Two of these run lengthwise under the middle of a rack deck and carry the cross bars. Each fits between the flat inner faces of two end members, 540 mm either side of its middle, and is welded there. Those members are 70 mm high and start at deck level. Their edges are rounded to 6 mm, which leaves the middle 58 mm of each face flat.

Cross bars, 20 mm square with a 16 mm square bore, butt against both sides at 125 and 375 mm either side of the middle. Their tops are level with the deck, and so is this part's.

In the worst case a narrow crate stands on the two of them alone, so one takes 7.35 kN spread along its length. Stay 1.5 under yield. Forks need the space from 80 mm below the deck downward. The rack stands outdoors for fifteen years. Quantity: 20,000 a year.

With 7.35 kN spread over 1,080 mm and the ends taken as free to turn, the middle sees 7,350 x 1,080 / 8 = 0.99 kNm. S235 tube, 70 x 30 x 2.5 mm on edge, takes that at 128 MPa.

Its side walls meet flat faces, so both ends are simply sawn square. At its top and floor the weld fills the gap that the end members' rounded edges leave.

I galvanize the whole welded deck, inside as well as out, and that means no closed hollows. At each bar line a 10 mm hole goes through both side walls, 13 mm below the top. Its lower edge is level with the floor of the bars' bores, so each line of bars drains as one passage. These holes sit in the compressed upper half and raise the stress at the inner lines to about 145 MPa, still 1.6 under yield. Two 12 mm holes 20 mm from each end, one high in a side wall and one in the floor, serve the tube's own bore. A jig places them all.

The part in CadQuery (millimetres):

```python
"""Bearer."""

import cadquery as cq

SPAN_X = 1110
RAIL_W, RAIL_H, RAIL_R = 30, 70, 4
RAIL_WALL = 2.5  # side rails and bearers
BAR_PITCH = 250
BAR_LINES = 4
VENT_D, VENT_DROP = 10, 13  # level with the floor of each cross bar's bore
END_HOLE_D, END_HOLE_IN = 12, 20  # at each end of a rail or bearer: an air hole in one wall and a sump hole in the floor
AIR_DROP = 18  # from the top face down to the air holes' centres
BEARER_L = SPAN_X - RAIL_W
BAR_XS = [(i - (BAR_LINES - 1) / 2) * BAR_PITCH for i in range(BAR_LINES)]


def box_tube(w, h, wall, r, length):
    """Along x, centred, with its top face at z = 0."""
    outer = cq.Workplane("XY").box(length, w, h).edges("|X").fillet(r)
    bore = (
        cq.Workplane("XY")
        .box(length, w - 2 * wall, h - 2 * wall)
        .edges("|X")
        .fillet(r - wall)
    )
    return outer.cut(bore).translate((0, 0, -h / 2))


def vented_rail(length, wall, r):
    """Rail tube that is open at both ends: high in its +y wall for air, and in its floor for zinc and rain."""
    pitch = length - 2 * END_HOLE_IN
    air_holes = (
        cq.Workplane("XZ", origin=(0, 0, -AIR_DROP))
        .rarray(pitch, 1, 2, 1)
        .circle(END_HOLE_D / 2)
        .extrude(-RAIL_W)
    )
    sump_holes = (
        cq.Workplane("XY", origin=(0, 0, -RAIL_H))
        .rarray(pitch, 1, 2, 1)
        .circle(END_HOLE_D / 2)
        .extrude(RAIL_H / 2)
    )
    return box_tube(RAIL_W, RAIL_H, wall, r, length).cut(air_holes).cut(sump_holes)


vents = (
    cq.Workplane("XZ")
    .pushPoints([(x, -VENT_DROP) for x in BAR_XS])
    .circle(VENT_D / 2)
    .extrude(RAIL_W, both=True)
)
bearer = vented_rail(BEARER_L, RAIL_WALL, RAIL_R).cut(vents)

result = bearer
```
